Please design the bottom deck of a folding quadcopter's body. Positions are in mm from the body's centre, x forward, y to each side.

- Arm pivot sleeves, pressed in, 4.54 mm at the seat: (83.5, ±45) and (-81.5, ±55.5).
- Latch bushes with 2.96 mm spigots: (75.5, ±28.2) and (-72.1, ±39.4). Their distance from the pivots sets the latch.
- Pin holes of 2 mm, in line with those of the opened arms: (79.2, ±37.9) and (-76.6, ±48.8).
- M3 posts to the upper deck: (81, ±21.5), (0.5, ±22.5), (-60, ±29.5), (-80, ±29.5), (95, ±15) and (76, 0). The last three also clamp the bracket of a 350 g gimbal.
- A 550 g battery hangs below on two 20 mm straps, at x 22 and -29.5, which pass through the deck 22.5 mm each side of centre.

Each rotor lifts with up to 10 N, 116 mm out from a front pivot or 110 mm from a rear one. The craft flies in dry air at -5 to 40 °C, and every gram counts. We need 1,000 a year.

The deck is a flat piece with many accurate holes, so I rout it from 1.5 mm phenolic laminate, with no tooling. The pivot holes are reamed to 4.5 mm, which gives the sleeves 0.04 mm of press, and the bush holes to 3 mm, which leaves 0.04 mm of clearance. Reaming them in one job keeps each latch at its distance from its pivot.

The outline follows the loads. It is 54 mm wide at the waist and spreads to 105 mm at the front pivots and 123 mm at the rear ones, where 3.7 mm of sheet remains outside the holes. Strap slots of 27 x 3 mm leave 3 mm at the edge. Four chevrons and a diamond along the middle save mass.

Strength is the weak point. I estimate that the body reaches its lasting stress at 3 to 4 N on one rotor, well short of 10 N. The same outline in woven carbon-epoxy is the remedy before flight.

The part in build123d (millimetres):

```python
"""Lower plate."""

from math import asin, atan2, cos, degrees, dist, hypot, radians, sin
from build123d import *

PLATE = 1.5
INSIDE_R = 0.8  # least inside corner of a routed plate
M2, M25, M3 = 2, 2.5, 3
CLEAR = {M2: 2.2, M25: 2.7, M3: 3.2}
WAIST = 27
TAIL_X = -96
POST_FRONT, POST_MID, POST_WING, POST_TAIL = (81, 21.5), (0.5, 22.5), (-60, 29.5), (-80, 29.5)
POST_NOSE, POST_CENTRE = (95, 15), (76, 0)
FLANK = [(TAIL_X, 22.5, 4), (-90.5, 26, 3), (-90.5, 54, 6), (-85, 61.5, 3), (-74, 61.5, 3), (-48.5, WAIST, 5),
         (59.5, WAIST, 4), (77, 52.5, 2), (86, 52.5, 4), (91.5, 47, 4), (91.5, 28.5, 6)]
LOWER_NOSE = [(99.5, 18, 6), (99.5, 8.5, 3)]
LOWER_NOTCH = (81, 0, 1)
LOWER_HOLES = [(-86.5, 22.5, 3), (-82.5, 0, 3), (-8.5, 22.5, 3), (43.5, 22.5, 3), (49, 24, 2), (55, 24, 2),
               (61, 22.5, 3), (65.5, 15, 3), (75.5, 15, 5.5), (88, 22, 3)]
LOWER_SLOTS = [(-90.5, 0, 11, 3, 90), (-90.5, 12.5, 9, 3, 90), (-82.5, 11, 11, 3, 90), (-75.5, 0, 11, 2.5, 90),
               (-29.5, 22.5, 27, 3, 0), (22, 22.5, 27, 3, 0)]  # the long ones take the battery straps
CHEVRON = [(0, 0, 1.5), (-4.5, 6.5, 1.5), (-16.5, 6.5, INSIDE_R), (-11.5, 0, 1)]
CHEVRON_X, CHEVRON_PITCH, CHEVRONS = -48, 30.5, 4
DIAMOND_X, DIAMOND = 62, (16.5, 15)
FRONT = dict(pivot=(83.5, 45), heading=58.5, reach=116, fold=123.2, hand=1, spring_post=POST_FRONT, stop_post=POST_FRONT, lever=20, heel=7)
REAR = dict(pivot=(-81.5, 55.5), heading=126.5, reach=110, fold=124.1, hand=-1, spring_post=POST_WING, stop_post=POST_TAIL, lever=17, heel=12)
TUBE_HOLE = 4.5
PIN_X, PIN_D = -8.3, 2  # pin hole through the plates and the open arm
LATCH = (-18.5, -2)
BUSH_HOLE = 3


def polar(r, angle, centre=(0, 0)):
    return (centre[0] + r * cos(radians(angle)), centre[1] + r * sin(radians(angle)))


def bearing(point, centre=(0, 0)):
    return degrees(atan2(point[1] - centre[1], point[0] - centre[0]))


def turned(point, angle, shift=(0, 0)):
    return polar(hypot(*point), bearing(point) + angle, shift)


def both_sides(rows):
    """Features on the left and their twins on the right; a slot's angle is mirrored too."""
    return [*rows, *[(r[0], -r[1], *r[2:4], *[-a for a in r[4:]]) for r in rows if r[1]]]


def symmetric(half):
    """A closed outline from its left half."""
    return [*half, *[(x, -y, r) for x, y, r in half[::-1] if y]]


def belt(wheels):
    """The face inside a belt laid anticlockwise round circles (x, y, r); a negative r is a hollow."""
    spans = []
    for a, b in zip(wheels, wheels[1:] + wheels[:1]):
        way = bearing(b, a) - degrees(asin((b[2] - a[2]) / dist(a[:2], b[:2])))
        spans.append((polar(a[2], way - 90, a), polar(b[2], way - 90, b), way))
    edges = []
    for wheel, (_, arrive, before), (leave, end, after) in zip(wheels, spans[-1:] + spans, spans):
        sweep = (after - before) % 360 if wheel[2] > 0 else -((before - after) % 360)
        edges.append(Edge.make_three_point_arc(arrive, polar(wheel[2], before + sweep / 2 - 90, wheel), leave))
        edges.append(Edge.make_line(leave, end))
    return Face(Wire(edges))


def rounded(corners):
    """The face of a polygon (x, y, r) with a radius of its own at each corner."""
    if sum(a[0] * b[1] - b[0] * a[1] for a, b in zip(corners, corners[1:] + corners[:1])) < 0:
        corners = corners[::-1]
    wheels = []
    for a, b, c in zip(corners[-1:] + corners, corners, corners[1:] + corners[:1]):
        turn = (bearing(c, b) - bearing(b, a) + 180) % 360 - 180
        r = b[2] if turn > 0 else -b[2]
        wheels.append((*polar(r / cos(radians(turn / 2)), bearing(b, a) + turn / 2 + 90, b), r))
    return belt(wheels)


def holes(rows):
    """Round holes (x, y, diameter) as faces."""
    return [Face(Wire.make_circle(d / 2, Plane((x, y, 0)))) for x, y, d in rows]


def slots(rows):
    """Slots (x, y, length, width, angle) as faces."""
    return [belt([(*polar(end * (length - w) / 2, angle, (x, y)), w / 2) for end in (-1, 1)]) for x, y, length, w, angle in rows]


def on_body(arm, point):
    """A point of the left arm, in the body's coordinates."""
    return turned((point[0], point[1] * arm["hand"]), arm["heading"], arm["pivot"])


BODY_POSTS = both_sides([POST_FRONT, POST_MID, POST_WING, POST_TAIL])
NOSE_POSTS = both_sides([POST_NOSE, POST_CENTRE])
ALL_POSTS = BODY_POSTS + NOSE_POSTS
REAMED_HOLES = both_sides([(*on_body(arm, p), d) for arm in (FRONT, REAR) for p, d in (((0, 0), TUBE_HOLE), (LATCH, BUSH_HOLE))])
SHARED_HOLES = [(*p, CLEAR[M3]) for p in ALL_POSTS] + REAMED_HOLES + both_sides([(*on_body(arm, (PIN_X, 0)), PIN_D) for arm in (FRONT, REAR)])

with BuildPart() as plate:
    with BuildSketch():
        add(rounded(symmetric([*FLANK, *LOWER_NOSE, LOWER_NOTCH])))
        add(holes(SHARED_HOLES + both_sides(LOWER_HOLES)), mode=Mode.SUBTRACT)
        add(slots(both_sides(LOWER_SLOTS)), mode=Mode.SUBTRACT)
        with Locations([(CHEVRON_X + k * CHEVRON_PITCH, 0) for k in range(CHEVRONS)]):
            add(rounded(symmetric(CHEVRON)), mode=Mode.SUBTRACT)
        with Locations((DIAMOND_X, 0)):
            add(rounded(symmetric([(DIAMOND[0] / 2, 0, 1), (0, DIAMOND[1] / 2, 1), (-DIAMOND[0] / 2, 0, 1)])), mode=Mode.SUBTRACT)
    extrude(amount=PLATE)

result = plate.part
```
